Inside a vacuum chamber, a water-cooled sputter head hangs from a flange. Design the line that joins the two; the same piece carries water in, water out and argon, three side by side at 14 centres.

Datum: the flange's inner face, z outward through the flange, y up. The flange has a 6.1 hole along z at y 20, and the line must end at z 6, halfway through, where an outer line meets it. The head has a 6.1 socket, 6 deep, whose floor is at y -16.2, z -74.3; its axis leans 35° from z and rises toward the flange.

Inside: deionised water at 3.4 bar, 1.5 L/min. Outside: high vacuum. Both ends must be leak-tight for good, with no seal to service. The yearly need is 180.

The two holes lie in one plane and their axes cross at 35°, so a single bend joins them: 59 mm straight from the head, the bend, and 25 mm straight into the flange. Both ends enter their holes squarely, which a brazed joint needs for an even gap.

The holes call for 6 mm tube. A 4 mm bore leaves a 1 mm wall, ample at 3.4 bar, and 1.5 L/min runs through it at 2 m/s. The bend's middle radius is 12, twice the diameter, so the tube needn't flatten much.

I choose 316L: it resists deionised water, and its low carbon keeps it sound after the furnace. Brazing leaves no elastomer in the vacuum. With 14 between centres, neighbouring tubes stay 8 apart. Since all three runs are alike, one bending setup serves them all.

The model, in CadQuery:

```python
"""Head tube."""

from math import cos, radians, sin, tan
import cadquery as cq


def polar(radius, angle):
    return (radius * cos(radians(angle)), radius * sin(radians(angle)))


SOURCE_T = 12
TUBE_D = 6
TUBE_BORE = 4
TUBE_BEND = 12
TUBE_Y = 20
HEAD_TILT, HEAD_AT = 35, (0, 12, -116)  # the target's seat
CATHODE_H = 18
YOKE_T = 5
INSULATOR_T = 12
HEAD_BASE_T = 17
INSULATOR_Z = -CATHODE_H - YOKE_T - INSULATOR_T
HEAD_BACK = INSULATOR_Z - HEAD_BASE_T
HEAD_FLAT, TUBE_SOCKET, TUBE_LEVEL = 24, 6, HEAD_BACK + 5

HEAD = cq.Plane(
    origin=HEAD_AT, xDir=(-1, 0, 0), normal=(0, *polar(1, -HEAD_TILT))
)  # z toward the wafer, y toward the flange


def from_head(y, z):
    """A point of the head's middle plane, as (y, z) on the flange."""
    return HEAD.toWorldCoords((0, y, z)).toTuple()[1:]


y, z = from_head(HEAD_FLAT - TUBE_SOCKET, TUBE_LEVEL)
corner_z = z + (TUBE_Y - y) / tan(radians(HEAD_TILT))
setback = TUBE_BEND * tan(radians(HEAD_TILT / 2))  # from the corner to each end of the bend
dy, dz = polar(setback, 90 - HEAD_TILT)

path = (
    cq.Workplane("YZ")
    .moveTo(y, z)
    .lineTo(TUBE_Y - dy, corner_z - dz)
    .tangentArcPoint((TUBE_Y, corner_z + setback), relative=False)
    .lineTo(TUBE_Y, SOURCE_T / 2)
)

result = (
    cq.Workplane(cq.Plane(origin=(0, y, z), xDir=(1, 0, 0), normal=(0, dy, dz)))
    .circle(TUBE_D / 2)
    .circle(TUBE_BORE / 2)
    .sweep(path)
)
```
